This is the upper fixed bar of a slide rule. Take x from mid-length, y from the slide's centre line and z from mid-thickness.

- Slide: 307 mm long, 2.5 mm thick, faces flush with this bar. Its edge is at y = 6.96 and has a groove 0.9 mm wide and 1.1 mm deep at z = 0. Springs press it against this bar with 3.2 N near each end. It can be pulled right out and pushed back in. It runs in petroleum jelly.
- End braces, front and back: 2.5 mm rivets at x = ±144.1 and ±150.4, y = 11. The braces' outer corners have a 2.5 mm radius.
- Cursor: runs along the outer edge at y = 15.5, pressing with 1.5 N.

Both faces carry a one-decade logarithmic scale, 250 mm long and centred, read against the slide. The front one is folded at pi. The rule is turned over about its long axis.

Hands are sweaty, and the shop can't print. We build 50,000 rules a year, one bar in each.

Aluminium 6061-T6 sheet, 2.5 mm thick, stays straight in damp air and is light. The bar is milled along its edges and drilled 2.6 mm for the rivets.

Its inner edge is at y = 7, which leaves 0.04 mm to the centred slide. A tongue 0.85 mm thick and 1 mm deep enters the groove with 0.05 mm of play across its flanks and at least 0.1 mm at the bottom, so the faces stay flush and the tongue never bottoms. Both flanks are cut in one set-up. Over the last 6 mm at each end the tongue thins by 0.25 mm a flank, to lead the slide back in.

With no printing, the ticks are engraved through the paint, 0.2 mm wide and 0.17 mm deep, then filled. They start at the inner edge, where they meet the slide's, and are 1, 1.5 or 2.1 mm long by rank. With ticks alone neither scale can be read, so both have figures, 2 mm high from y = 9.4 to 11.4. They are squared, of straight strokes that the ticks' cutter makes, and are filled like the ticks. They stand at the whole numbers on both faces, with a second 1 at the end of the back's scale, and at the two pi marks on the front. Those on the back stand upright once the rule is turned over. The sliding edges stay bare, since paint there would use up the gap. The petroleum jelly keeps bare aluminium from galling on bare aluminium.

The model, in FreeCAD:

```python
"""Upper stator."""

from math import atan2, degrees, log10, pi, radians, tan

import FreeCAD as App
import Part
from FreeCAD import Vector

LENGTH, WIDTH, THICK = 307, 31, 2.5
END_R = 2.5
SEAM = 7  # from the centre line to a stator's inner edge
GROOVE_W = 0.9
TONGUE_T, TONGUE_DEPTH = GROOVE_W - 0.05, 1
LEAD_L = 6
LEAD_FLANK = 0.25
SCALE = 250
TICK_W, TICK_ANGLE = 0.2, 60
TICK_DEPTH = TICK_W / 2 / tan(radians(TICK_ANGLE / 2))
MAIN = (1, 1.5, 2.1)
FIGURE_Y, FIGURE_W, FIGURE_H = 9.4, 1.2, 2
FIGURES = {  # strokes of each figure, on a grid one wide and two high
    1: [[(0, 2), (0.5, 2), (0.5, 0)], [(0, 0), (1, 0)]],
    2: [[(0, 2), (1, 2), (1, 1), (0, 1), (0, 0), (1, 0)]],
    3: [[(0, 2), (1, 2), (1, 0), (0, 0)], [(0, 1), (1, 1)]],
    4: [[(0, 2), (0, 1), (1, 1)], [(1, 2), (1, 0)]],
    5: [[(1, 2), (0, 2), (0, 1), (1, 1), (1, 0), (0, 0)]],
    6: [[(1, 2), (0, 2), (0, 0), (1, 0), (1, 1), (0, 1)]],
    7: [[(0, 2), (1, 2), (1, 0)]],
    8: [[(0, 0), (0, 2), (1, 2), (1, 0), (0, 0)], [(0, 1), (1, 1)]],
    9: [[(1, 1), (0, 1), (0, 2), (1, 2), (1, 0), (0, 0)]],
    pi: [[(0, 2), (1, 2)], [(0.2, 2), (0.2, 0)], [(0.8, 2), (0.8, 0)]],
}
BRACE_W = 12.5
BRACE_X = (LENGTH - BRACE_W) / 2
RIVET_HOLE = 2.6
RIVET_Y, RIVET_PITCH = 11, 6.3
RIVETS = [(x + s * RIVET_PITCH / 2, RIVET_Y) for x in (-BRACE_X, BRACE_X) for s in (-1, 1)]
DECADE = [(100, 200, 1, 5, 10), (200, 400, 2, 10, 50), (400, 1000, 5, 10, 50)]


def divided(bands, law):
    """{place from 0 to 1: rank} of a scale's ticks; rank 0 is fine, 1 middle, 2 long."""
    return {round(law(n / 100), 5): 2 if n % long == 0 else int(n % middle == 0)
            for start, end, fine, middle, long in bands for n in range(start, end + 1, fine)}


def folded(scale):
    """The same scale, moved left by the length of pi."""
    return {(u - log10(pi)) % 1: rank for u, rank in scale.items() if u < 1}


C = divided(DECADE, log10)
CF = {u: rank for u, rank in folded(C).items() if u < 1 - TICK_W / SCALE} | {0: 2, 1: 2}  # ends in the two pi marks
OVER = App.Placement(Vector(0, 0, 0), App.Rotation(Vector(1, 0, 0), 180))
UPPER_ROWS = ([(CF, SEAM, 1, MAIN)],
              [(C, -SEAM, -1, MAIN)])
WHOLE = {log10(n): n for n in range(1, 10)}
# Figures on each face, front then back, as each is read: {place: figure}, foot line
UPPER_FIGURES = ((folded(WHOLE) | {0: pi, 1: pi}, FIGURE_Y),
                 (WHOLE | {1: 1}, -FIGURE_Y - FIGURE_H))
FRONT = App.Placement()


def vee(width, depth, length):
    """What cuts a vee groove into the plane z = 0, from the origin along +y."""
    points = [Vector(-width, 0, depth), Vector(0, 0, -depth), Vector(width, 0, depth)]
    return Part.Face(Part.makePolygon(points + points[:1])).extrude(Vector(0, length, 0))


def engrave(bar, rows):
    """Cuts the ticks into both faces of the bar."""
    ticks = []
    for side, side_rows in zip((FRONT, OVER), rows):
        for scale, foot, way, lengths in side_rows:
            for u, rank in scale.items():
                length = lengths[rank]
                tick = vee(TICK_W, TICK_DEPTH, length)
                start = Vector(SCALE * (u - 0.5), foot + min(0, way * length), THICK / 2)
                tick.Placement = side * App.Placement(start, App.Rotation())
                ticks.append(tick)
    return bar.cut(ticks)


def figure(name):
    """What cuts a figure into the plane z = 0, centred on x = 0 and standing on y = 0."""
    cutters = []
    for path in FIGURES[name]:
        points = [Vector((x - 0.5) * (FIGURE_W - TICK_W), TICK_W / 2 + y * (FIGURE_H - TICK_W) / 2, 0) for x, y in path]
        for start, end in zip(points, points[1:]):
            along = (end - start).normalize()
            foot = start - along * (TICK_W / 2)  # half a stroke's width over at each end fills the corners
            stroke = vee(TICK_W, TICK_DEPTH, (end - start).Length + TICK_W)
            turn = App.Rotation(Vector(0, 0, 1), degrees(atan2(-along.x, along.y)))
            stroke.Placement = App.Placement(foot, turn)
            cutters.append(stroke)
    return cutters


def number(bar, rows):
    """Cuts the figures into both faces of the bar."""
    strokes = []
    for side, (figures, foot) in zip((FRONT, OVER), rows):
        for u, name in figures.items():
            place = side * App.Placement(Vector(SCALE * (u - 0.5), foot, THICK / 2), App.Rotation())
            for stroke in figure(name):
                stroke.Placement = place * stroke.Placement
                strokes.append(stroke)
    return bar.cut(strokes)


def tapered(width, fall):
    """Corners, clockwise, of a strip as long as the rule whose sides fall away toward both ends."""
    half = [(LENGTH / 2 - LEAD_L, width / 2), (LENGTH / 2, width / 2 - fall), (LENGTH / 2, fall - width / 2), (LENGTH / 2 - LEAD_L, -width / 2)]
    return half + [(-x, -y) for x, y in half]


def stator():
    """A plain stator with its tongue, above the slide."""
    corners = [Vector(x, SEAM, z) for x, z in tapered(TONGUE_T, LEAD_FLANK)]
    tongue = Part.Face(Part.makePolygon(corners + corners[:1])).extrude(Vector(0, -TONGUE_DEPTH, 0))
    body = Part.makeBox(LENGTH, WIDTH / 2 - SEAM, THICK, Vector(-LENGTH / 2, SEAM, -THICK / 2))
    outer = [e for e in body.Edges
             if e.BoundBox.ZLength > THICK / 2 and e.BoundBox.Center.y > WIDTH / 2 - 0.01]
    return body.makeFillet(END_R, outer).fuse(tongue).removeSplitter()


holes = [Part.makeCylinder(RIVET_HOLE / 2, THICK + 2, Vector(x, y, -THICK / 2 - 1)) for x, y in RIVETS]
bar = stator().cut(holes)

result = number(engrave(bar, UPPER_ROWS), UPPER_FIGURES)
Part.show(result)
```
